A roller conveyor stands between two portal posts and has to be held in place by them. Design the member that bridges the gap on each side.

- It is welded between two upright flanges whose facing sides are 214 mm apart.
- Each flange is 110 mm wide, 80 mm high and 8 mm thick. M6 cap screws sit 88 mm apart across and 50 mm up, about its middle.
- The screw heads are 10 mm across and lie on the member's side of both flanges. A key must reach them.
- If a piece jams, the rollers push the conveyor lengthwise with up to 1800 N, shared by two members. The force acts across the member.
- Dry hall with fibre dust; 80 a year.

This is a short strut loaded sideways, so a closed section suits it. I use 60 x 60 x 2 square tube in S235, sawn square to 214 mm and welded all round.

Taken as a cantilever, 900 N x 214 mm gives 193 N m. The tube's section modulus, with its rounded corners, is about 8400 mm³, so the stress is 23 MPa.

The screws set the width. Their heads begin 39 mm from the middle, and the tube's side lies at 30 mm, which leaves 9 mm beside each head. Up and down, the flange stands 10 mm past the tube and gives the weld a land.

There are no holes or mitres. All fastening is in the flanges, so the arm needs only a saw stop.

CAD program (CadQuery, mm):

```python
"""Tie arm."""

import cadquery as cq

POST_X = 1680
POST_TUBE = (120, 120, 4)
POST_FACE = POST_X - POST_TUBE[0] / 2
ARM_TUBE = (60, 60, 2)
ARM_FLANGE = (110, 80, 8)
CONVEYOR_HALF_W = 1390
TIE_ARM_L = POST_FACE - CONVEYOR_HALF_W - 2 * ARM_FLANGE[2]


def corner_radius(section):
    return min(2 * section[2], 12)


def box_tube(section, length):
    w, h, wall = section
    r = corner_radius(section)
    bore = cq.Workplane("XY").box(w - 2 * wall, h - 2 * wall, length).edges("|Z").fillet(r - wall)
    return cq.Workplane("XY").box(w, h, length).edges("|Z").fillet(r).cut(bore)


section = ARM_TUBE
length = TIE_ARM_L

result = box_tube(section, length)
```
